In each half of a robot tool changer one block holds three welding contacts apart, at 460 V. The same block must serve sockets and pins.

Heights are from the module's face, z = 0.
1. It drops into a round-ended pocket, 90 x 39 mm, and rests on a plate at z = -16.
2. A cover with a gasket presses on it at z = -7.75. The gasket leaves a round-ended area of 77 x 27 mm free, and that area comes up to the face. In the socket half the cover is open over 84 x 34 mm, since a collar on the pin half's cover, 77.8 x 27.8 mm inside, enters the gap.
3. Three contacts in line, 26 mm apart. Bodies are 12 mm across and end at z = -2; collars lie between z = -16 and -13.
4. Pin contacts have 18 mm collars and must float 0.5 mm every way; socket collars, 18.9 mm, must not.
5. An O-ring 13 x 1.5 seals each collar's front.
6. Pins of 8 mm pass through the face. Fingers must not reach a socket. The robot's cabinet switches the 460 V on only while a tool is locked on.
7. Spatter and splashed water. 400 a year.

Phenolic laminate insulates and stands the heat of a contact, and it mills cleanly from plate, so no mould is needed for 400 blocks.

The shape is a stepped oval. Its base, 89.7 x 38.7 mm, has 0.15 mm a side in the pocket. The island above it is 77 x 27 mm, and the step between them, about 6 mm wide, is where cover and gasket hold the block down. In the socket half the cover presses only on the outer 2.35 mm of its sides, and the rest is left to the other half's collar.

Each contact hole is cut from the back in four steps. A 19 mm pocket gives an 18 mm collar its 0.5 mm of float and fits an 18.9 mm one closely. Next comes a 16.5 mm seat, 1.1 mm deep. With 0.05 mm of play before the collar it leaves the O-ring 1.15 mm, and squeezes it by 23 %. A 13 mm bore clears the body by the same 0.5 mm. It stops 1.9 mm below the face, and only a 9.2 mm hole goes on through, 0.1 mm a side more than the pin's float needs. That lip lets a floating 8 mm pin pass and is there to hold a finger back.

It does not hold it back far enough. The socket begins 2 mm down, and through a hole of 10.5 mm a finger of 10 mm would land on its rim. At 9.2 mm that finger stops on the lip, but its round tip still sinks 5 - √(5² - 4.6²) = 3.0 mm, and one of 12 mm sinks 6 - √(6² - 4.6²) = 2.1 mm. The socket's mouth is 9.6 mm wide, so hard tips would stay √(4.8² + 3.96²) - 5 = 1.2 mm and √(4.8² + 5.85²) - 6 = 1.6 mm off its rim. But flesh gives way, and the jointed test finger of IEC 60529 narrows toward its tip and goes deeper, so the block misses this need.

No cure lies within the brief: the floating pin needs 9 mm, and the contacts end 2 mm below the face. The lead engineer has to choose between sockets set deeper behind a thicker lip, with longer pins to reach them, and the cabinet's switching as the only guard. Either way the sockets must be dead whenever the halves are apart, and the cabinet's switching has to be tested for that before the block carries 460 V.

Between neighbouring pockets 7 mm of laminate remains.

The model, in build123d:

```python
"""Insulator."""

import math
from typing import NamedTuple
from build123d import *

ROOT_RADIUS = 0.762
WELD_COVER_T = 6
CONTACT_X = 142.5
CONTACT_PITCH = 26
CONTACT_D = 12
CONTACT_TOP, LIP_HOLE = -2, 9.2  # the sockets lie behind the insulator's lip, but a fingertip can still reach them
ISLAND_L = 77
ISLAND_W = 27
INSULATOR_L = 90
INSULATOR_W = 39
CONTACT_SEAT = -13
INSULATOR_BACK = -16
CONTACT_COLLAR = 18
CONTACT_FLOAT = 0.5
WELD_GASKET_SET = 1.75
WELD_TOP = -WELD_COVER_T - WELD_GASKET_SET
DRILL_POINT = 140
SEAL_DEPTH = 1.15  # of the seat of a face seal with a 1.5 cord
SEAL_LEAD = 18  # angle of the lead-in for a radial seal, ISO 3601-2


def tan(angle):
    return math.tan(math.radians(angle))


def on_back(z, points):
    return [Pos(x, y, z) * Rot(180, 0, 0) for x, y in points]


class Cut(NamedTuple):
    """One tool's share of a hole: drill, flat (flat bottom), pocket (milled), dish (milled, with a round root), seat (bored), lead (a seal's lead-in to d), ream, tap or sink."""
    how: str
    d: float
    depth: float
    pitch: float = 0


def plain(d, depth):
    return (Cut("drill", d, depth),)


def flat(d, depth):
    return (Cut("flat", d, depth),)


def section(points):
    """The half section of a round piece, as (radius, height)."""
    return Plane.XZ * Face(Wire.make_polygon(points))


def bore(table):
    """Cuts a hole table, rows of (name, cuts, places), into the piece being built."""
    for _, cuts, places in table:
        for cut in cuts:
            r = cut.d / 2
            tip = {"drill": r / tan(DRILL_POINT / 2), "sink": r}.get(cut.how, 0)
            mouth = r + (cut.depth * tan(SEAL_LEAD) if cut.how == "lead" else 0)
            outline = [(0, 0), (mouth, 0), *([(r, -cut.depth)] if cut.depth else []), (0, -cut.depth - tip)]
            half = section(outline)
            if cut.how == "dish":
                half = half.fillet_2d(ROOT_RADIUS, half.vertices().sort_by_distance((r, 0, -cut.depth))[:1])
            with Locations(*places):
                add(Solid.revolve(half, 360, Axis.Z), mode=Mode.SUBTRACT)


def layer(sketch, low, high, mode=Mode.ADD):
    """Extrudes a sketch between two heights of the piece being built."""
    extrude(Plane.XY.offset(low) * sketch, high - low, dir=(0, 0, 1), mode=mode)


CONTACTS = [(CONTACT_X, k * CONTACT_PITCH) for k in (-1, 0, 1)]


def contact_slot(length, width):
    with BuildSketch() as outline:
        with Locations((CONTACT_X, 0)):
            SlotOverall(length, width, rotation=90)
    return outline.sketch


def insulator_outline():
    return contact_slot(INSULATOR_L - 0.3, INSULATOR_W - 0.3)


CONTACT_SEAL_D, COLLAR_POCKET = 16.5, CONTACT_COLLAR + 2 * CONTACT_FLOAT  # the first takes an O-ring 13 x 1.5


def insulator_holes():
    """From the back: room for a contact's collar, for its seal and for its body, and the lip."""
    seat = CONTACT_SEAT - INSULATOR_BACK
    cuts = flat(COLLAR_POCKET, seat + 0.05) + flat(CONTACT_SEAL_D, seat + SEAL_DEPTH) + flat(CONTACT_D + 2 * CONTACT_FLOAT, CONTACT_TOP + 0.1 - INSULATOR_BACK) + plain(LIP_HOLE, 0.5 - INSULATOR_BACK)
    return [("contacts", cuts, on_back(INSULATOR_BACK, CONTACTS))]


with BuildPart() as block:
    layer(insulator_outline(), INSULATOR_BACK, WELD_TOP)
    layer(contact_slot(ISLAND_L, ISLAND_W), WELD_TOP, 0)
    bore(insulator_holes())

result = block.part
```
